An air rotary table turns a card gripper's lift slide through 90 degrees. This part joins the two. Take the table's axis as datum.

The table is 45 mm across, with a 12 mm pilot bore 3 deep and four M4 threads at ±12, ±12. The slide's flat back is 46 wide and runs from 62 below the axis to 46 above. It brings two M4 screws on its centre line, 42 below and 34 above, and two 3 mm pins, 32 below and 24 above, that stand out 4 mm. The pins' distance scatters by a few hundredths.

The part turns inside the edge of a sheet cover, which follows a radius of 56 mm above and in front and should look closed there; behind and below it is open. The table gives 1.8 N m; slide and gripper weigh 0.5 kg. 40 a year, indoors.

A round plate fits the job, since its edge follows the cover's at every angle. At 108 across it leaves a gap of 2. It is turned from 6061 on both faces, then drilled on the mill.

The disc is 5 thick, enough for the slide's 4 mm pins and for about six turns of M4. Those two threads go right through; they lie outside the table, and their screws end 0.5 short of the far face.

A boss of 11.96, 2 high, centres the disc in the table's pilot. Four M4 screws hold it there. They are countersunk, because the slide's back lies flat over them. At 1.8 N m each carries only 1,800 / (17 x 4) = 26 N.

One of the slide's pins has a reamed hole. The other has a slot that points at it, so the slide's angle is fixed whatever the pins' exact distance. The disc is anodised.

The part in CadQuery (millimetres):

```python
"""Swivel disc, drawn on the table's axis: z runs from the slide's back toward the table, and y is up."""

import cadquery as cq

DOWEL_SLOT, DOWEL_SLOT_PLAY = 1, 0.02  # of two dowels far apart, the second lies in a slot: so much longer than wide, and so much wider than the pin
SCREW_D = 4
DOWEL_D = 3
CLEARANCE = 4.5
SUNK_HEAD = 2.24  # times the thread's diameter, ISO 10642
TABLE_PILOT = 12
DISC_D, DISC_X = 108, (-10, -5)
DISC_SCREWS = 12
SLIDE_SCREWS = (-42, 34)
SLIDE_DOWELS = (-32, 24)

t = DISC_X[1] - DISC_X[0]
slot_width = DOWEL_D + DOWEL_SLOT_PLAY

# Disc and the table's pilot
disc = (
    cq.Workplane("XY")
    .circle(DISC_D / 2)
    .extrude(t)
    .edges("%CIRCLE")
    .chamfer(0.5)
    .faces(">Z")
    .workplane(origin=(0, 0, 0))
    .circle((TABLE_PILOT - 0.04) / 2)
    .extrude(2)
    .faces(">Z")
    .edges()
    .chamfer(0.4)
)

# Passages for the sunk screws, with their heads in the back
disc = (
    disc.faces("<Z")
    .workplane(origin=(0, 0, 0))
    .rarray(2 * DISC_SCREWS, 2 * DISC_SCREWS, 2, 2)
    .cskHole(CLEARANCE, SUNK_HEAD * SCREW_D, 90)
)

# Threads for the slide's screws
disc = (
    disc.faces(">Z")
    .workplane(origin=(0, 0, 0))
    .pushPoints([(0, y) for y in SLIDE_SCREWS])
    .hole(SCREW_D)
)

# A reamed hole for the first dowel, and a slot that points at it for the second
disc = (
    disc.faces(">Z")
    .workplane(origin=(0, 0, 0))
    .pushPoints([(0, SLIDE_DOWELS[0])])
    .hole(DOWEL_D)
    .faces(">Z")
    .workplane(origin=(0, 0, 0))
    .pushPoints([(0, SLIDE_DOWELS[1])])
    .slot2D(DOWEL_SLOT + slot_width, slot_width, 90)
    .cutThruAll()
)

result = disc
```
